When a child holds a toy's legs, its gear train must slip before anything breaks. This wheel is the driving half of the slipping pair.

- It turns with a plain steel pin, 2.0 mm across.
- An acetal pinion drives it: 10 teeth, module 0.5, 20°, profile shift +0.3, at 10.5 mm centres. Ratio 3.2:1.
- An acetal disc, 10 mm across, slides on the same pin and is pressed against the wheel's face. The disc will be shaped to match this wheel, and can back off 1.5 mm at most.
- Slip is wanted at about 20 N mm under a 3.3 N spring, and about 30 N mm under 5.4 N, in both directions.
- Another wheel turns 3.0 mm below the plane where the disc seats.
- Greased, friction about 0.2. Yearly need: 200,000.

The ratio gives 32 teeth, with the profile shifted in by 0.3 to suit the pinion. The wheel is 2.5 mm wide and so clears its neighbour by 0.5 mm.

Six ramps stand on its face, between radii of 2.8 and 4 mm. Their flanks are at 45° on both sides, because the legs can be forced either way. The flanks are flat, so once the disc turns they touch only at their outer ends, 4 mm out. At that radius and a friction of 0.2, the slip torque is 3.3 × 4 × 1.5 = 20 N mm, and 32 N mm with the stronger spring, close to what is wanted. Ramps as long as the disc allows, out to 5 mm, would slip at 25 and 41 N mm: a quarter and a third more than wanted. The ramps are 0.8 mm high, within the disc's 1.5 mm of travel, and have flat tops 0.6 mm wide. Their inner ends are flat too, and together grip like a hexagon socket: in recesses that also start at 2.8 mm, their corners would bind by about 0.1 mm and hinder the slip. The disc's designer is therefore asked to start the recesses at 2.5 mm, and to run them out through the disc's edge: if they ended at 4 mm, like the ramps, the outer corners would bind too, by about 0.05 mm.

Both the pinion and the disc are acetal, so the wheel is nylon. It is injection moulded with ramps and teeth in one piece, and gated on the flat face, where nothing rubs. A 1.95 mm bore presses onto the pin.

The part in build123d (millimetres):

```python
"""Ratchet wheel. Its flat face lies at z = 0, and the disc seats at z = 2.5."""

import math
from build123d import *

DRAFT = 0.6
TIGHT = 0.05


def step_from(point, length, angle):
    return point[0] + length * math.cos(math.radians(angle)), point[1] + length * math.sin(math.radians(angle))


MODULE, SHIFT, BACKLASH = 0.5, 0.3, 0.12
RATCHET_TEETH = 32
WHEEL_T = 2.5
SHAFT_D = 2
RATCHET_R = 4  # the ramps end here, and slip at this radius
RAMPS = 6
RAMP_H = 0.8


def taper(length, draft=DRAFT):
    return abs(length) * math.tan(math.radians(draft))


def frustum(d0, d1, z0, z1, at):
    plane = Plane((*at, z0), x_dir=(1, 0, 0), z_dir=(0, 0, z1 - z0))
    return Solid.make_cylinder(d0 / 2, abs(z1 - z0), plane) if d0 == d1 else Solid.make_cone(d0 / 2, d1 / 2, abs(z1 - z0), plane)


def bore(d, z0, z1, at=(0, 0), lead=0.3, draft=0):
    """A hole to z1, d across behind the lead-in at its mouth z0."""
    edge = z0 + math.copysign(lead, z1 - z0)
    return frustum(d, d - 2 * taper(z1 - z0, draft), edge, z1, at).fuse(frustum(d + 2 * lead, d, z0, edge, at))


def teeth(count, shift, z0, z1):
    """An involute spur gear with a tooth on +x."""
    pitch = MODULE * count / 2
    base, root, tip = pitch * math.cos(math.radians(20)), pitch + MODULE * (shift - 1.2), pitch + MODULE * (shift + 0.9)
    involute = lambda r: math.tan(math.acos(min(base / r, 1))) - math.acos(min(base / r, 1))
    thick = MODULE * (math.pi / 2 + 2 * shift * math.tan(math.radians(20))) - BACKLASH / 2
    spot = lambda r, k, side: (*step_from((0, 0), r, 360 * k / count + side * math.degrees(thick / 2 / pitch + involute(pitch) - involute(r))), z0)
    radii = (root, (max(base, root) + tip) / 2, tip)
    edges = []
    for k in range(count):
        edges += [Edge.make_three_point_arc(*(spot(r, k, -1) for r in radii)), Edge.make_line(spot(tip, k, -1), spot(tip, k, 1)),
                  Edge.make_three_point_arc(*(spot(r, k, 1) for r in radii[::-1])), Edge.make_line(spot(root, k, 1), spot(root, k + 1, -1))]
    return Solid.extrude(Face(Wire(edges)), (0, 0, z1 - z0))


CUT = Mode.SUBTRACT
SHAFT_FIT = SHAFT_D - TIGHT


def ramps(z, reach):
    """The overload ratchet's ramps, with flanks of 45 degrees."""
    ramp = Solid.extrude(Face(Wire.make_polygon([(2.8, y, z + h) for y, h in ((-RAMP_H - 0.3, 0), (-0.3, RAMP_H), (0.3, RAMP_H), (RAMP_H + 0.3, 0))])), (reach - 2.8, 0, 0))
    return [ramp.rotate(Axis.Z, 360 * k / RAMPS) for k in range(RAMPS)]


with BuildPart() as wheel:
    add(teeth(RATCHET_TEETH, -SHIFT, 0, WHEEL_T))
    add(ramps(WHEEL_T, RATCHET_R))
    add(bore(SHAFT_FIT, 0, WHEEL_T), mode=CUT)

result = wheel.part
```
